A captive M3 screw needs a guide that stands on a 0.8 mm stainless ear. Heights count outward from the ear's front face. The ear's hole is 5 mm and opens at 90 degrees to 5.8 mm at the back, where nothing may stand proud. The screw is 13.5 mm long under its head, which is 7.8 mm across. At rest its tip is flush with the ear's back; pressed in, the head must stop on the guide with 5.3 mm of thread out. A return spring of 4.8 mm outside diameter surrounds the screw and needs a seat at 0.6. The screw's knob has a bore of 7.8 and an inward lip of 6.7, whose upper face is 5.9 below the head's underside; this lip must hold the screw captive. The screw has to shift 0.25 mm each way. Outward load on the joint is 46 N. Yearly need: 100,000.

The stop height follows from the screw: 13.5 - 0.8 - 5.3 = 7.4 mm. At rest the head's underside is at 12.7 and the knob's lip at 6.8, so a flange from 6.8 to 7.4 catches it. The flange is 7.3 across and the body 6.2, which leaves the knob 0.25 all round.

A bore of 5.1 takes the spring and ends on a ledge at 0.6. Below it, a 4 mm hole gives the 3 mm thread 0.5 a side, more than the float needs.

I turn it from stainless 304, which is ductile enough to flare. The shank is 5 mm with a rim 0.5 thick, spread into the ear's countersink so that it ends flush. A pull of 46 N on the knob goes through the shank into this rim: 46 / (π/4 x (5² - 4²)) = 6.5 MPa. With the screw tight, a pull on the card goes through the shoulder on the ear's front instead: 46 / (π/4 x (6.2² - 5²)) = 4.4 MPa.

CAD program (OpenSCAD, mm):

```openscad
// Ferrule. Its rim is flared into the ear's countersink.

$fn = 96;

PLATE_T = 0.8;
FERRULE_D = 6.2;
FERRULE_H = 7.4;
FERRULE_FLANGE_D = 7.3;
FERRULE_FLANGE_T = 0.6;
FERRULE_BORE = 5.1;
FERRULE_HOLE = 4;
LEDGE = 0.6;
SHANK_D = 5;
FLARE = 0.4;

shank = SHANK_D / 2;
hole = FERRULE_HOLE / 2;
under = FERRULE_H - FERRULE_FLANGE_T;
rim = [
    [hole, FLARE - PLATE_T],
    [hole + FLARE, -PLATE_T],
    [shank + FLARE, -PLATE_T],
    [shank, FLARE - PLATE_T],
];

module ferrule() {
    rotate_extrude()
        polygon(concat(rim, [
            [shank, 0],
            [FERRULE_D / 2, 0],
            [FERRULE_D / 2, under],
            [FERRULE_FLANGE_D / 2, under],
            [FERRULE_FLANGE_D / 2, FERRULE_H],
            [FERRULE_BORE / 2, FERRULE_H],
            [FERRULE_BORE / 2, LEDGE],
            [hole, LEDGE],
        ]));
}

ferrule();
```
